When a drone's arm swings open, a tongue on it must be caught and held. Your part does this between two plates, 16 mm above and below the datum, which is the lock screw's upright axis at mid-height. The tongue is 8 mm thick and 22 mm long along the arm. Its top is 1 mm below the datum, and it swings in level from one side until its end is 5.5 mm past the axis.

A bought M5 x 25 wing screw comes down through an 8.2 mm hole in the top plate. It ends 5.5 mm below the datum, in a recess of the tongue. A coil spring, 7.6 mm across and 12 mm long when fitted, sits under its head. Each plate offers two 2.7 mm holes, 9.5 mm either side of the axis along the arm. Lift on the tongue is 132 N. Hands may tighten the screw to 1 N m. 2,400 a year.

The tongue enters from the side, so the block is a C, the same all along its 25 mm length. That suits an extrusion, with the jaw then milled to size. The jaw is 8.2 mm high, which gives the tongue 0.2 mm of play until the screw presses it down. Chamfers of 1 mm lead it in, and the jaw's back is the arm's stop.

The screw, not the lift, decides the back wall. At 1 N m an M5 presses with about 1,000 N, 8 mm from the wall's middle. With 5 mm of 6061 that makes some 86 MPa.

A counterbore of 8.2 mm, 8.5 mm deep, houses the spring and leaves 8.35 mm of M5 thread. Two M2.5 threads above and two below fix the block to both plates, so that it also ties them together. It is tumbled and anodised.

The part in build123d (millimetres):

```python
"""Lock block."""

from build123d import *

GAP = 32  # between the centre plates
TAP_DRILL = {2.5: 2.05, 3: 2.5, 4: 3.3, 5: 4.2}
LOCK_PITCH = 19
BLOCK_L, BLOCK_FRONT, BLOCK_BACK, BLOCK_CORNER, BLOCK_CHAMFER = 25, 5.5, 10.5, 4, 1
BLOCK_TAP, BLOCK_DRILL = 7.5, 9.5
JAW_UNDER, JAW_OVER = 0.05, 0.15  # play round the tongue
TONGUE_TOP, TONGUE_T, TONGUE_PAST = -1, 8, 5.5
RECESS_DEPTH = 4.5
LOCK_SCREW_L = 25
LOCK_HEAD_Z = TONGUE_TOP - RECESS_DEPTH + LOCK_SCREW_L
LOCK_SPRING_FITTED = 12
LOCK_SPRING_BORE = 8.2
LOCK_SPRING_Z = LOCK_HEAD_Z - LOCK_SPRING_FITTED
STOP_PLAY = 0.02
UNDER = (Align.CENTER, Align.CENTER, Align.MAX)
TONGUE_Z = TONGUE_TOP - TONGUE_T / 2
JAW_BACK, JAW_LOW, JAW_HIGH = TONGUE_PAST + STOP_PLAY, TONGUE_TOP - TONGUE_T - JAW_UNDER, TONGUE_TOP + JAW_OVER


def lock_block_section(stock=0):
    top, back, low, high, lead = GAP / 2, JAW_BACK - stock, JAW_LOW + stock, JAW_HIGH - stock, BLOCK_CHAMFER + stock
    return [(-BLOCK_FRONT, -top), (BLOCK_BACK - BLOCK_CORNER, -top), (BLOCK_BACK, BLOCK_CORNER - top), (BLOCK_BACK, top - BLOCK_CORNER),
            (BLOCK_BACK - BLOCK_CORNER, top), (-BLOCK_FRONT, top), (-BLOCK_FRONT, high + lead), (lead - BLOCK_FRONT, high), (back, high),
            (back, low), (lead - BLOCK_FRONT, low), (-BLOCK_FRONT, low - lead)]


with BuildPart() as block:
    with BuildSketch(Plane.YZ):
        Polygon(*lock_block_section(), align=None)
    extrude(amount=BLOCK_L / 2, both=True)
    with Locations((0, 0, GAP / 2)):
        CounterBoreHole(5 / 2, LOCK_SPRING_BORE / 2, GAP / 2 - LOCK_SPRING_Z, GAP / 2 - TONGUE_Z)
        with GridLocations(LOCK_PITCH, 0, 2, 1):
            Hole(2.5 / 2, BLOCK_TAP)
            Hole(TAP_DRILL[2.5] / 2, BLOCK_DRILL)
    with Locations((0, 0, TONGUE_Z)):
        with GridLocations(LOCK_PITCH, 0, 2, 1):
            Cylinder(2.5 / 2, GAP / 2, align=UNDER, mode=Mode.SUBTRACT)

result = block.part
```
